We pack a two-armed horn with each servo, 15,000 a year, and the owner fits it by hand. Datum: tip of the output shaft, on its axis.

The shaft has a 25-tooth spline, 4.9 over the teeth and 4.3 at the roots. It stands 3.5 out of the case, whose top must stay clear. An M2.5 × 4 screw with a head 4.2 across and 1.4 high goes into the shaft's end and needs about 3 mm of thread.

Push rods hook in with 1 mm wire on either side of the axis. Owners set the throw between 7.5 and 15 mm in steps of 2.5; 12.5 is the usual arm. There the rod pulls 14 N in flight and 43 N at peak, roughly square to the arm, and a little out of its plane. It is used outdoors and should have no play on the spline.

It has to press on by thumb and sit without play, which suits slightly yielding nylon: PA6, injection moulded. The socket copies the spline 0.01 a side smaller and has a chamfered mouth. It is 3 deep, so the hub stays 0.5 clear of the case.

Above the socket, 1.0 of nylon remains under the recessed screw head. The 4 mm screw therefore gets its 3 mm of thread.

The arms are 1.6 thick and taper from 6.8 at the hub to 4.4 at the tip. At peak the moment at the hub's edge is 43 × 9.1 = 391 N mm, or about 37 MPa in the flat arm alone. A rib along each edge, 1.3 high at the hub and running out at 12 mm, stiffens the arm against pull out of its plane. The middle stays flat for the holes. These are 1.1, since holes of 1.0, the size of the wire itself, would leave it no room to hook in and turn. The hub has 1° of draft and a 0.4 fillet at its foot.

CAD program (FreeCAD, mm):

```python
"""Double horn, drawn upside down: the arms' outer face lies on z = 0 and the spline socket opens upward. The datum, the tip of the output shaft, comes to z = 1.6 on the axis."""

import math
import FreeCAD as App
import Part
from FreeCAD import Vector

EDGE = 0.2  # the arms' root is this much wider than the hub
SPLINE_TEETH = 25
SPLINE_D = 4.9
SPLINE_ROOT_D = 4.3
SPLINE_LAND = 0.1
HUB_D, HUB_H, ARM_T, ARM_TIP_D, LINK_HOLE_D, ARM_OVERHANG = 6.6, 4.6, 1.6, 4.4, 1.1, 2.3  # the link holes leave 1 mm wire 0.1 to hook in and turn
DOUBLE_HOLES = (7.5, 10, 12.5, 15)
HORN_SOCKET_DEPTH, HORN_DRAFT, HORN_FILLET = 3, 1, 0.4
HORN_GRIP = 0.01  # a side: a thumb pushes the nylon on the spline
RIB_GAP, RIB_L = 3.4, 12  # a rib runs out along each edge of the long arms
RIB_H = 1.3
HORN_RECESS_D, HORN_RECESS_DEPTH, HORN_WAY_D = 4.4, 0.6, 2.7


def polar(radius, degrees):
    return radius * math.cos(math.radians(degrees)), radius * math.sin(math.radians(degrees))


def around(shape, count):
    return [shape.rotated(Vector(0, 0, 0), Vector(0, 0, 1), k * 360 / count) for k in range(count)]


def spline_face(z, under=0):
    pitch, land = 360 / SPLINE_TEETH, math.degrees(SPLINE_LAND / SPLINE_D)
    tooth = [(SPLINE_ROOT_D, land - pitch / 2), (SPLINE_D, -land), (SPLINE_D, land), (SPLINE_ROOT_D, pitch / 2 - land)]
    points = [Vector(*polar(d / 2 - under, k * pitch + a), z) for k in range(SPLINE_TEETH) for d, a in tooth]
    return Part.Face(Part.makePolygon(points + points[:1]))


arms = 2
holes = DOUBLE_HOLES
root_d = HUB_D + EDGE
thickness = ARM_T

tip = holes[-1] + ARM_OVERHANG - ARM_TIP_D / 2
flank = math.degrees(math.acos((root_d - ARM_TIP_D) / 2 / tip))
(x0, y0), (x1, y1) = polar(root_d / 2, flank), polar(ARM_TIP_D / 2, flank)
sides = Part.makePolygon([Vector(tip + x1, y1, 0), Vector(x0, y0, 0), Vector(x0, -y0, 0), Vector(tip + x1, -y1, 0)])
end = Part.Arc(Vector(tip + x1, -y1, 0), Vector(tip + ARM_TIP_D / 2, 0, 0), Vector(tip + x1, y1, 0)).toShape()
arm = Part.Face(Part.Wire(sides.Edges + [end]))

plan = Part.makeCylinder(HUB_D / 2 + HORN_FILLET + EDGE / 2, thickness)
plan = plan.multiFuse(around(arm.extrude(Vector(0, 0, thickness)), arms)).removeSplitter()
corners = [
    e for e in plan.Edges
    if e.BoundBox.ZLength > thickness / 2
    and math.hypot(e.CenterOfMass.x, e.CenterOfMass.y) < holes[0]
    and abs(e.CenterOfMass.y) > EDGE
]
plan = plan.makeFillet(2 * HORN_FILLET, corners)

profile = [(0, 0), (RIB_L, 0), (RIB_L, thickness), (root_d / 2, thickness + RIB_H), (0, thickness + RIB_H), (0, 0)]
ribs = Part.Face(Part.makePolygon([Vector(x, -root_d, z) for x, z in profile])).extrude(Vector(0, 2 * root_d, 0))
ribs = ribs.common(arm.extrude(Vector(0, 0, HUB_H)))
ribs = ribs.cut(Part.makeBox(3 * RIB_L, RIB_GAP, 3 * HUB_H, Vector(-1.5 * RIB_L, -RIB_GAP / 2, -1.5 * HUB_H)))

hub_top = HUB_D / 2 - (HUB_H - thickness) * math.tan(math.radians(HORN_DRAFT))
hub = Part.makeCone(HUB_D / 2, hub_top, HUB_H - thickness, Vector(0, 0, thickness))
part = plan.fuse(hub).removeSplitter()
foot = [
    e for e in part.Edges
    if isinstance(e.Curve, Part.Circle)
    and abs(e.Curve.Radius - HUB_D / 2) < 1e-4
    and abs(e.Curve.Center.z - thickness) < 1e-4
]
part = part.makeFillet(HORN_FILLET, foot)
part = part.multiFuse(around(ribs, arms)).removeSplitter()

part = part.cut(spline_face(HUB_H, HORN_GRIP).extrude(Vector(0, 0, -HORN_SOCKET_DEPTH)))
sink = SPLINE_D / 2 + SPLINE_LAND
part = part.cut(Part.makeCone(0, sink, sink, Vector(0, 0, HUB_H - sink)))
part = part.cut(Part.makeCylinder(HORN_WAY_D / 2, HUB_H))
part = part.cut(Part.makeCylinder(HORN_RECESS_D / 2, HORN_RECESS_DEPTH))
for radius in holes:
    for hole in around(Part.makeCylinder(LINK_HOLE_D / 2, HUB_H, Vector(radius, 0, 0)), arms):
        part = part.cut(hole)

result = part.removeSplitter()
Part.show(result)
```
